A 24 kg battery pack slides rearward out of a carrier's cabinet on two of these. Datum: the pack's rear face when home, which is also the tray's rear edge, y = 0; y rearward, in mm.

- Tray: sheet, flat as far as y −6, with M6 threads below it at y −194 and −49 on the runner's centreline.
- Pack: 220 long, flat underneath, with its centre of mass in the middle.
- Under the pack, one cleat per runner: 8 wide, 3 deep, centred 22 to the outer side, its stopping face at y −108. It must be caught after about 110 of travel, while the pack still balances. Lifting the pack must free it.
- Closed rear door at y 24.
- The pack must slide in again without catching.
- Indoor use, a change now and then. 240 a year.

A flat bar with a wider head does three jobs: it carries the pack, bridges the gap to the door and stops the pack. It is laser-cut from 5 mm S235 and zinc plated. The 5 mm keep the 3 mm cleat 2 mm above the tray.

The body is 30 wide, so the cleat passes beside it with 3 mm to spare. At y 2 the head widens to 54 and catches the cleat after 110 of travel. The pack's middle is then at y 0 and the head's flat top reaches y 9, so the pack still rests on it. The head is symmetrical, and one piece fits left and right.

From there to its end at y 18 the nose is bevelled at 25 degrees down to 1 mm, to lead the pack in. Two countersunk M6 screws sit 0.3 below the face.

Half the pack at the end of the flat top, 120 N at 15 mm from the tray's flat, gives only 15 N/mm² in the 30 wide body.

The part in build123d (millimetres):

```python
"""Battery runner. It reaches to the door. Its head stops the pack while the pack's middle is still on it, and its nose is bevelled.
Here y runs from the cabinet's front: the brief's y = 0 is y = 406. x = 0 is the runner's centreline, and z = 0 the tray's top."""

import math
from build123d import *

STEER_Y = 252
BATTERY_YS = (186, 406)
RUNNER_T = 5
RUNNER_W, RUNNER_HEAD, RUNNER_NOSE = 30, (54, 408, 424), (1, 25)  # the head's width, front and end; the nose's land and angle
TRAY_POSTS = [(x, y) for x in (-112, 112) for y in (-40, 105)]  # the M6 threads below the tray: x from the cabinet's middle, y from STEER_Y
HEAD_SUNK = 0.3
CLEARANCE = {3: 3.4, 4: 4.5, 5: 5.5, 6: 6.6, 8: 9}
X = Vector(1, 0, 0)
Z = Vector(0, 0, 1)
CUT = Mode.SUBTRACT
HIGH = (Align.CENTER, Align.CENTER, Align.MAX)


def at(x, y, z, axis=Z, ref=None):
    """A place whose own z runs along axis; lying down, its own y points up."""
    return Location(Plane((x, y, z), x_dir=ref or (X if abs(axis.Z) > 0.99 else Z.cross(axis)), z_dir=axis))


def holes(d, depth, places):
    """Holes that run in from each place, against its own z."""
    with Locations(*places):
        Cylinder(d / 2, depth, align=HIGH, mode=CUT)


def countersunk(d, depth, places, sunk=0.0):
    """Clearance holes with the seat of an ISO 10642 head, which lies sunk below the face."""
    mouth = 1.12 * d + sunk
    holes(CLEARANCE[d], depth, places)
    with Locations(*places):
        Cone(CLEARANCE[d] / 2, mouth, mouth - CLEARANCE[d] / 2, align=HIGH, mode=CUT)


def outline(*corners):
    """A face through corners (x, y) or (x, y, radius)."""
    points, marks = [Vector(*c[:2]) for c in corners], []
    for k, corner in enumerate(corners):
        here, radius = points[k], corner[2] if len(corner) > 2 else 0
        a, b = (points[k - 1] - here).normalized(), (points[(k + 1) % len(points)] - here).normalized()
        half = math.acos(max(-1, a.dot(b))) / 2
        reach = radius / math.tan(half)
        marks.append((here + a * reach, here + (a + b).normalized() * radius * (1 / math.sin(half) - 1), here + b * reach) if radius else (here, here))
    edges = [Edge.make_three_point_arc(*m) for m in marks if len(m) == 3]
    edges += [Edge.make_line(marks[k - 1][-1], m[0]) for k, m in enumerate(marks) if (marks[k - 1][-1] - m[0]).length > 1e-6]
    face = Face(Wire(edges))
    return face if face.normal_at().Z > 0 else -face


def mirrored(*corners):
    """The corners of a right half, followed by those of the left."""
    return [*corners, *[(-c[0], *c[1:]) for c in reversed(corners)]]


bevel = True

(wide, neck, end), (land, angle), half = RUNNER_HEAD, RUNNER_NOSE, RUNNER_W / 2
with BuildPart() as runner:
    extrude(outline(*mirrored((half, BATTERY_YS[0] + 3, 5), (half, neck, 1), (wide / 2, neck, 1), (wide / 2, end, 1))), RUNNER_T)
    if bevel:
        extrude(Plane.YZ * outline((end, land), (end, RUNNER_T), (end - (RUNNER_T - land) / math.tan(math.radians(angle)), RUNNER_T)), wide, both=True, mode=CUT)
    countersunk(6, RUNNER_T, [at(0, STEER_Y + y, RUNNER_T) for _, y in TRAY_POSTS[:2]], HEAD_SUNK)

result = runner.part
```
